- Upper half of a drone's weather cover. Datum: centre of the seam with the lower half; x left, y aft, z up, in mm.
- Lower rim: 244 wide, 194 ahead, 205 aft. Six arm necks, 60° apart from +x, end at radius 205 (sides) and 280 (others), each 44 wide and 23 high.
- Aluminium posts, M3, 9 across, top z 18: radius 194.5 at the sides, 269.5 elsewhere.
- Electronics reach z 50 and are serviced from above, under a 160 × 296 lid with M3 screws at (±40, −112), (±63, −45), (±65, 45), (±42, 118).
- Antennas: M6 studs at x ±145, seat z 36. Panel units: M12 at (0, 168), (±38, 165).
- Nose: lamp 42 × 17 on the seam; 24 GHz radar behind, with an ASA panel 74 × 55 × 1 glued on the outside in front of it.
- Load: 18 g antennas at 3 g.
- Rain, sun, 30 K of warming.
- 300 yearly.

Loads are slight, but the form is sculpted and radar must see through it. That rules out metal and carbon. At 300 a year a mould pays, and ASA stands sunlight. The wall is 2.2 mm. Half a radar wave in ASA, with a permittivity of 2.8, is 12.4 / (2 × √2.8) = 3.7 mm. The wall alone is nearer a quarter wave and would reflect about a fifth of the beam; with the 1 mm panel glued to the nose it is 3.2 mm, and reflects about a twentieth.

The flat deck lies at z 61, which leaves 8.8 mm over the electronics. Its opening, 116 × 252 mm, gives hands and plugs a way in and leaves a rim for the lid's seal. It doesn't reach everything: the rear screws of the two converters, at (68, 120) and (−68, 112), lie about 30 mm under the rim, too far for a key. So those two units miss the brief. Each must have its rear ear held under a fixed clip on the plate, not by a screw; its front screw, about 13 mm under the rim, can be reached at a slant with a ball-ended key. Until then the shell must come off to change them. Take the battery out first, because the stop button, which locks the motors out, is unplugged with the shell's other leads through the opening. Try the button once all is plugged in again. Eight 9 mm pads stand 2 mm proud, with holes for melted-in M3 inserts, because threads in plastic wear out in service. A ninth pad, at (66, 0), has no hole: it is for the mould's sprue.

Wells bring the six fixing screws down to the posts. Their floors are 2 mm thick, with slots that point to the middle and allow 1 mm each way. At radius 269.5, ASA outgrows aluminium by 269.5 × 30 × 72 × 10⁻⁶ = 0.6 mm.

Cones rise from the side necks as antenna seats. The nose is cut to a flat facet that leans back 14°, notched at the seam for the lamp. The necks blend into the body with 22 mm radii.

The model, in build123d:

```python
"""Upper shell."""

import functools
import math
from collections import namedtuple
from build123d import *

SIDE_JOINT, CORNER_JOINT = 220, 295  # radii of the folding joints
Arm = namedtuple("Arm", "station side bearing joint fold spin blade")  # side: +1 left; spin: +1 anticlockwise; blade: its angle to the arm
ARMS = [
    Arm("Side", 1, 0, SIDE_JOINT, 90, -1, 78),
    Arm("Rear", 1, 60, CORNER_JOINT, 30, 1, 80),
    Arm("Rear", -1, 120, CORNER_JOINT, 30, -1, 33),
    Arm("Side", -1, 180, SIDE_JOINT, 90, 1, 125),
    Arm("Front", -1, 240, CORNER_JOINT, 120, -1, 58),
    Arm("Front", 1, 300, CORNER_JOINT, 120, 1, 30),
]
CLEAR = {2.5: 2.9, 3: 3.4, 4: 4.5}  # ISO 273 medium
SIDES = (1, -1)
X = Vector(1, 0, 0)
Z = Vector(0, 0, 1)


def polar(radius, angle):
    return radius * math.cos(math.radians(angle)), radius * math.sin(math.radians(angle))


WALL = 2.2
HULL_EDGE, SHELL_FILLET = 15, WALL / 2
HULL_ROWS = {  # height over the seam, half width, nose, tail, fullness ahead, fullness aft, slope
    1: [(0, 122, 194, 205, 3.2, 4.5, 0), (32, 112, 190, 202, 2.8, 4.2, 0), (61, 96, 183, 197, 2.4, 3.6, 0)],
    -1: [(0, 122, 194, 205, 3.2, 4.5, 0), (-60, 114, 182, 195, 3.2, 4.5, 0), (-117, 99, 166, 180, 3.2, 4.5, 0.03)],
}
DECK = HULL_ROWS[1][-1][0]
STUB_END, STUB_FULLNESS, BLEND = 15, 2.8, 22
STUB_ROWS = {1: [(0, 22, 23), (50, 24, 24), (140, 34, 33)], -1: [(0, 22, 23), (50, 24, 24), (140, 34, 27)]}  # back from the end, half width, height
FACET_Y, FACET_W, FACET_LEAN = -193.5, 132, 14
LAMP_W = 42
LAMP_H = 17
WELL_FLOOR = 2
WELL_WALL = 1.6
SHELL_WELL = 11.4
SHELL_SLIDE = 1
PEDESTAL_X, PEDESTAL_TOP, PEDESTAL_D, PEDESTAL_FOOT = 145, 36, 22, 38
BEACON_AT, STOP_AT, DATA_AT = (0, 168), (38, 165), (-38, 165)  # stop button and data socket
PANEL_THREAD = 12
MAST_THREAD = 6
CANOPY = (80, 150, 146, 2.3, 2.8)  # half width, nose, tail, fullness ahead and aft
CANOPY_SCREWS = [(s * x, y) for x, y in ((40, -112), (63, -45), (65, 45), (42, 118)) for s in SIDES]
HATCH_INSET = 22
PAD_H = 2
INSERT_D, INSERT_L = 4, 5  # diameter of an insert's hole, and the insert's length; its knurl is 4.6 across
DECK_GATE = (66, 0, DECK + PAD_H)
PILOT_X = -25.5
PILOT_H = 18
UP, DOWN = (Align.CENTER, Align.CENTER, Align.MIN), (Align.CENTER, Align.CENTER, Align.MAX)


def drafted(d, height, angle=1, mode=Mode.ADD):
    """A boss or core pin that ends d across at the active locations, and widens over its height, up or down."""
    wide = d / 2 + abs(height) * math.tan(math.radians(angle))
    Cone(*((d / 2, wide) if height > 0 else (wide, d / 2)), abs(height), align=UP if height > 0 else DOWN, mode=mode)


def plan(z, half, nose, tail, ahead, aft, slope=0, shift=0):
    """A level section of the hull. ahead, aft: 2 is an ellipse, 5 nearly square."""
    points = []
    for k in range(40):
        cos, sin = polar(1, 9 * k)
        full, length = (aft, tail) if cos > 0 else (ahead, nose)
        r = (abs(sin) ** full + abs(cos) ** full) ** (-1 / full)
        points.append((-half * r * sin, shift + length * r * cos, z + slope * length * r * cos))
    return Face(Wire([Edge.make_spline(points, periodic=True, parameters=list(range(41)))]))


def arch(x, half, high, full, lean=0):
    """Half of an arm's section, above or below the seam, with draft. lean tilts an open end, for its draft."""
    points = []
    for k in range(13):
        cos, sin = polar(1, 15 * k)
        r = (abs(sin) ** full + abs(cos) ** full) ** (-1 / full)
        points.append((x + abs(high) * r * sin * math.tan(math.radians(lean)), half * r * cos * (1 - 0.06 * r * sin), high * r * sin))
    return Face(Wire([Edge.make_spline(points, parameters=list(range(13))), Edge.make_line(points[-1], points[0])]))


def shell_of(outside, *rooms):
    """A moulding: its outer body less the room inside and its openings."""
    with BuildPart() as shell:
        add(outside)
        add(rooms, mode=Mode.SUBTRACT)
    return shell.part


def hollowed(outside, room):
    """The wall between a sculpted body and its room, which is open wherever the two share a flat face."""
    skin, lining = list(outside.faces()), []
    for face in room.faces():
        mouth = [f for f in skin if f.geom_type == face.geom_type == GeomType.PLANE and f.is_coplanar(Plane(face))]
        if mouth:
            skin = [f for f in skin if f is not mouth[0]] + list((mouth[0] - face).faces())
        else:
            lining.append(-face)
    return Solid(Shell(skin + lining))


def stub_screws():
    return [polar(arm.joint + PILOT_X, arm.bearing) for arm in ARMS]


def shell_slots(places, z):
    """The slots for a shell's screws point to its middle, so that it stays centred as it grows."""
    with BuildSketch(Plane.XY.offset(z)) as slots:
        with Locations([Pos(x, y) * Rot(0, 0, math.degrees(math.atan2(y, x))) for x, y in places]):
            SlotCenterToCenter(2 * SHELL_SLIDE, CLEAR[3])
    return Sketch(slots.sketch.faces())


def hull(side, wall=0):
    """The upper (1) or lower (-1) half of the fuselage with its six stubs; with a wall, the room inside."""
    rows = HULL_ROWS[side]
    with BuildPart() as stub:
        loft([arch(-back, half - wall, side * (high - wall), STUB_FULLNESS, 0 if back else -1) for back, half, high in STUB_ROWS[side]])
    with BuildPart() as body:
        loft([plan(z - side * wall * (z == rows[-1][0]), half - wall, nose - wall, tail - wall, *rest) for z, half, nose, tail, *rest in rows])
        fillet(body.faces().sort_by(Axis.Z)[-1 if side > 0 else 0].edges(), HULL_EDGE - wall)
        add([Rot(0, 0, arm.bearing) * Pos(arm.joint - STUB_END, 0, 0) * stub.part for arm in ARMS])
        fillet([e for e in body.edges(Select.NEW) if e.bounding_box().size.Z > 15], BLEND + wall)
        if side > 0:
            with Locations(facet().offset(-wall)):
                Box(FACET_W, 4 * DECK, HULL_EDGE, align=UP, mode=Mode.SUBTRACT)
    return body.part


def facet():
    return Plane((0, FACET_Y, 0), x_dir=X, z_dir=(0, *polar(1, 180 - FACET_LEAN)))


def canopy_plan(z, inset=0):
    return plan(z, *(size - inset for size in CANOPY[:3]), *CANOPY[3:])


@functools.cache
def upper_shell_outside():
    with BuildPart() as body:
        add(hull(1))
        with Locations([(s * PEDESTAL_X, 0, PEDESTAL_TOP) for s in SIDES]):
            Cone(PEDESTAL_FOOT / 2, PEDESTAL_D / 2, PEDESTAL_TOP - 8, align=DOWN)
        fillet(body.edges(Select.NEW), SHELL_FILLET)
        with Locations(DECK_GATE, *((x, y, DECK + PAD_H) for x, y in CANOPY_SCREWS)):
            Cylinder(INSERT_D + 0.5, 2 * PAD_H, align=DOWN)
        fillet(body.edges(Select.NEW), SHELL_FILLET)
        with Locations([(x, y, DECK + PAD_H - INSERT_L - 1.5) for x, y in CANOPY_SCREWS]):
            drafted(INSERT_D - 0.05, 10, 0.5, Mode.SUBTRACT)
        with Locations([(x, y, PILOT_H + WELL_FLOOR) for x, y in stub_screws()]):
            drafted(SHELL_WELL, 8, 2, Mode.SUBTRACT)
    return body.part


@functools.cache
def upper_shell_room():
    with BuildPart() as room:
        add(hull(1, WALL))
        fillet(room.faces().filter_by(facet()).edges().sort_by(Axis.Z)[1:], SHELL_FILLET)
        with Locations([(s * PEDESTAL_X, 0, PEDESTAL_TOP - WALL) for s in SIDES]):
            Cone(PEDESTAL_FOOT / 2 - WALL, PEDESTAL_D / 2 - WALL * 0.75, PEDESTAL_TOP - 8 - WALL, align=DOWN)
        fillet(room.faces(Select.LAST).filter_by(Plane.XY).edges(), SHELL_FILLET)
        with Locations([(x, y, DECK + PAD_H - INSERT_L - 3) for x, y in CANOPY_SCREWS]):
            drafted(2 * INSERT_D, 8, mode=Mode.SUBTRACT)
        fillet(room.edges(Select.NEW), SHELL_FILLET)
        with Locations([(x, y, PILOT_H) for x, y in stub_screws()]):
            drafted(SHELL_WELL + 2 * WELL_WALL, 8, 2, Mode.SUBTRACT)
        fillet(room.edges(Select.NEW), SHELL_FILLET)
    return room.part


def upper_shell_openings():
    with BuildPart() as openings:
        extrude(canopy_plan(DECK + 1, HATCH_INSET), WALL + 2, dir=-Z)
        for d, places in ((MAST_THREAD + 0.3, [(s * PEDESTAL_X, 0, PEDESTAL_TOP) for s in SIDES]), (PANEL_THREAD + 0.3, [(x, y, DECK) for x, y in (BEACON_AT, STOP_AT, DATA_AT)])):
            with Locations(places):
                Cylinder(d / 2, 2 * WALL + 2)
        extrude(shell_slots(stub_screws(), PILOT_H + WELL_FLOOR), WELL_FLOOR + 1, both=True)
    return openings.part


def lamp_notch():
    with BuildPart() as notch:
        with BuildSketch(Plane.XZ.offset(-FACET_Y - 12)):
            with Locations((0, -1)):
                Trapezoid(LAMP_W + 1, LAMP_H + 1, 89, align=(Align.CENTER, Align.MIN))
        extrude(amount=14, taper=-1)
    return notch.part


result = shell_of(hollowed(upper_shell_outside(), upper_shell_room()), upper_shell_openings(), lamp_notch())
```
